- Holds a plastic position indicator down on the end of a turning shaft, and is taken out when a switch box is fitted instead.
- Shaft end: 14 mm across, with an M6 thread 16 mm deep in its middle.
- Indicator: its flat top is level with the shaft's end and surrounds it. Raised arrows begin 13.7 mm from the axis and must stay visible.
- Load: hand-tight only; the indicator is driven by flats on the shaft, not by this piece.
- Has to come undone with a plain screwdriver.
- Indoor plant, damp, 0 to 50 °C.
- 3,000 a year.

With only the weight of an indicator to hold, the screw can be plastic. Head and thread come out of one ABS moulding, with no rust and no second piece.

The head is 25 mm across, which stays inside the arrows, and domed to 5.5 mm. The M6 shank is 14 mm long, so it cannot bottom in the 16 mm thread.

Shaft and indicator are only nominally level. A ring-shaped hollow under the head, from the shank out to 7.5 mm radius and up to 1.5 mm deep, clears the shaft's end. The head therefore presses on the indicator even if the shaft stands slightly proud. The hollow also thins the thick middle of the head, which would otherwise sink as it cools.

Two crossed slots, 1.8 mm wide and 2.2 mm deep at the middle, run out through the dome about 9 mm from its centre. A broad plain blade fits them, and they leave the mould without undercuts.

CAD program (CadQuery, mm):

```python
"""Indicator screw."""

import math

import cadquery as cq

KNOB_D, KNOB_H, KNOB_SHANK = 25, 5.5, 14

r = KNOB_D / 2
crown = KNOB_H - 1.2
crown_r = (r**2 + crown**2) / (2 * crown)
crown_mid = (r / 2, KNOB_H - crown_r + math.sqrt(crown_r**2 - (r / 2) ** 2))

screw = (
    cq.Workplane("XZ")
    .polyline([(0, -KNOB_SHANK), (3, -KNOB_SHANK), (3, 0), (3.2, 1.5), (6.5, 1), (7.5, 0), (r, 0), (r, 1.2)])
    .threePointArc(crown_mid, (0, KNOB_H))
    .close()
    .revolve(360, (0, 0), (0, 1))
)

slot = (
    cq.Workplane("XY")
    .box(KNOB_D, 1.8, KNOB_H, centered=(True, True, False))
    .translate((0, 0, KNOB_H - 2.2))
)
for angle in (0, 90):
    screw = screw.cut(slot.rotate((0, 0, 0), (0, 0, 1), angle))

result = screw
```
